Hands that pass the side or top of a running generator must not touch its muffler, a steel can 236 mm long and 190 mm high that reaches 62 mm outward and 63 mm inward from its upright seam, with an 8 mm lip round the seam. From the middle of the seam (x along, y up, z outward), M6 threads wait at x = ±96, y = -17 on seats at z = 76.2, and at x = ±96, z = -16 on seats at y = 109.2; a 28 mm exhaust pipe crosses that upper level from 57 mm behind the seam, and the frame's outer side lies at z = 110. The can is too hot to touch and must lose its heat to the air, a 12 mm test finger may not pass, and the yearly need is 20,000.

The guard has to stop fingers and let heat out. One sheet covers the side, a bevel and the top. The sheet is 268 mm long, so it covers the can and its lip from end to end; a top that stopped at x = 114 would end 4 mm short of the can's end and 12 mm short of the lip's. It stands about 15 mm off the can's side and 14 mm off its top, and air rises between them.

Ten slots in the side and eight chevrons in the top let that air through. The slots are 11 mm wide, which stops a 12 mm finger. The can reaches 63 mm back. A top that ended 30 mm behind the seam, 27 mm short of the exhaust pipe, would leave the last 33 mm bare, and a hand that reaches over the guard could be burnt there. So the top runs on to 66 mm behind the seam, 3 mm past the can, and air still leaves past its back edge. A round cut-out, 42 mm wide and open to the back, stands about 6 to 10 mm off the pipe, too little for the finger. Behind z = -30 the top starts at x = -126, where the can's lip ends, because the guard's end piece is welded over the sheet's last 7 mm, from x = -127.

To fit the guard, its end piece goes over the tailpipe first, with the other end swung out about 4°. Then the guard swings in, and the cut-out closes round the exhaust pipe.

A flat 1 mm sheet this large would drum. A border and a V, sunk 2 mm into the side, stiffen it, and each side bolt sits in a 1.5 mm dimple that reaches its seat.

DC01 draws well, and stove enamel stands the heat better than ordinary paint. Slots are pierced after drawing, so they keep their shape.

CAD program (CadQuery, mm):

```python
"""Muffler guard."""

import math
import cadquery as cq

SIDES = (-1, 1)
CLEAR = {3: 3.4, 4: 4.5, 5: 5.5, 6: 6.6, 8: 9, 10: 11}  # ISO 273 clearance holes
SKIN = 1
THIN = 1.2
MUFFLER = (234, 188, 40)
MUFFLER_DEEP = 61
STRAP_H = 14
GUARD_BOLTS = 192
GUARD_BOLT_Y = -17
GUARD_BOLT_Z = -16
GUARD_L, GUARD_LOW, GUARD_BACK, GUARD_BEVEL, EMBOSS, GUARD_DIMPLE = 268, -96, -66, 22, 2, 1.5
GUARD_SIDE, GUARD_TOP = MUFFLER_DEEP + THIN + STRAP_H + GUARD_DIMPLE, MUFFLER[1] / 2 + THIN + STRAP_H
GUARD_SLOTS = [(63, 76, 118), (36, 66, 118), (10, 57, 118), (-17, 39, 76), (-48, 29, 118)]  # height, from, to
GUARD_CHEVRONS = (8, 21, 8)  # count, pitch, middle
END_CORNER = (-126, -30)  # x and z; the top's back corner is cut away to here for the end piece
PIPE_CUT = (43, -70, 42)  # x, z and width of the cut-out round the exhaust pipe


def outline(points, r, grow=0):
    """A polygon with rounded corners, grown all round."""
    face = cq.Face.makeFromWires(cq.Wire.makePolygon([cq.Vector(x, y) for x, y in points], close=True))
    wire = face.fillet2D(r, face.Vertices()).outerWire()
    return wire.offset2D(grow, "intersection")[0] if grow else wire


def prism(plane, wire, depth):
    return plane.placeSketch(cq.Sketch().face(wire)).extrude(depth)


def flared(wire, z0, z1, draft):
    """A prism that widens upwards by the draft angle."""
    wide = wire.offset2D((z1 - z0) * math.tan(math.radians(draft)), "intersection")[0]
    return cq.Solid.makeLoft([wire.moved(cq.Location((0, 0, z0))), wide.moved(cq.Location((0, 0, z1)))])


def row(count, pitch, middle=0):
    return [middle + pitch * (k - (count - 1) / 2) for k in range(count)]


def guard_section(grow):
    """Seen from the guard's end, as (height, distance from the seam)."""
    return outline([(GUARD_TOP, -90), (GUARD_TOP, GUARD_SIDE - GUARD_BEVEL), (GUARD_TOP - GUARD_BEVEL, GUARD_SIDE), (GUARD_LOW + 10, GUARD_SIDE),
                    (GUARD_LOW - 10, GUARD_SIDE - 14), (GUARD_LOW - 10, -90)], 10, grow)


def guard_form(skin):
    """Side, bevel and top, with a V, a border and a dimple for each bolt sunk into the side."""
    vee = [(-82, 104), (-13, -47), (13, -47), (82, 104)]
    border = [(-160, -73), (-160, -130), (170, -130), (170, 74), (124, 74), (124, -73)]
    form = prism(cq.Workplane("YZ", origin=(-GUARD_L / 2 - 15, 0, 0)), guard_section(skin), GUARD_L + 30)
    for field in (vee, border):
        form = form.cut(flared(outline(field, 12, -skin / 4), GUARD_SIDE - EMBOSS + skin, GUARD_SIDE + 1 + skin, 60))
    r, h = (18 - skin / 4) / 2, GUARD_DIMPLE + 1
    for s in SIDES:
        centre = cq.Vector(s * GUARD_BOLTS / 2, GUARD_BOLT_Y, GUARD_SIDE - GUARD_DIMPLE + skin)
        form = form.cut(cq.Solid.makeCone(r, r + h * math.tan(math.radians(70)), h, centre))
    return form


end = GUARD_L / 2
rim = outline([(-end, GUARD_LOW), (end, GUARD_LOW), (end, 130), (-end, 130)], 6)

# The sheet between the form's inside and its outside, trimmed to the rim
guard = guard_form(SKIN).cut(guard_form(0))
guard = guard.intersect(prism(cq.Workplane("XY", origin=(0, 0, GUARD_BACK)), rim, 200 - GUARD_BACK))

# Slots in the side
for y, a, b in GUARD_SLOTS:
    for s in SIDES:
        slot = (
            cq.Workplane("XY", origin=(s * (a + b) / 2, y, GUARD_SIDE - 5))
            .box(b - a, 11, 10, centered=(True, True, False))
            .edges("|Z")
            .fillet(4)
        )
        guard = guard.cut(slot)

# Chevrons in the top
chevron = outline([(52, -4), (52, 4), (18, 4), (-8, -15), (-3, -21), (21, -4)], 3)
for x in row(*GUARD_CHEVRONS):
    guard = guard.cut(prism(cq.Workplane("ZX", origin=(x, GUARD_TOP - 2, 0)), chevron, 5))

# Back of the top, cut away for the end piece and round the exhaust pipe
x, z = END_CORNER
corner = outline([(z, x), (z - 60, x), (z - 60, x - 30), (z, x - 30)], 2)
guard = guard.cut(prism(cq.Workplane("ZX", origin=(0, GUARD_TOP - 2, 0)), corner, 5))
x, z, width = PIPE_CUT
guard = guard.cut(cq.Workplane("ZX", origin=(x, GUARD_TOP - 2, z)).circle(width / 2).extrude(5))

# Bolt holes in the side and the top
side_bolts = (
    cq.Workplane("XY", origin=(0, GUARD_BOLT_Y, GUARD_SIDE - 3))
    .rarray(GUARD_BOLTS, 1, 2, 1)
    .circle(CLEAR[6] / 2)
    .extrude(5)
)
top_bolts = (
    cq.Workplane("ZX", origin=(0, GUARD_TOP - 2, GUARD_BOLT_Z))
    .rarray(1, GUARD_BOLTS, 1, 2)
    .circle(CLEAR[6] / 2)
    .extrude(5)
)

result = guard.cut(side_bolts).cut(top_bolts)
```
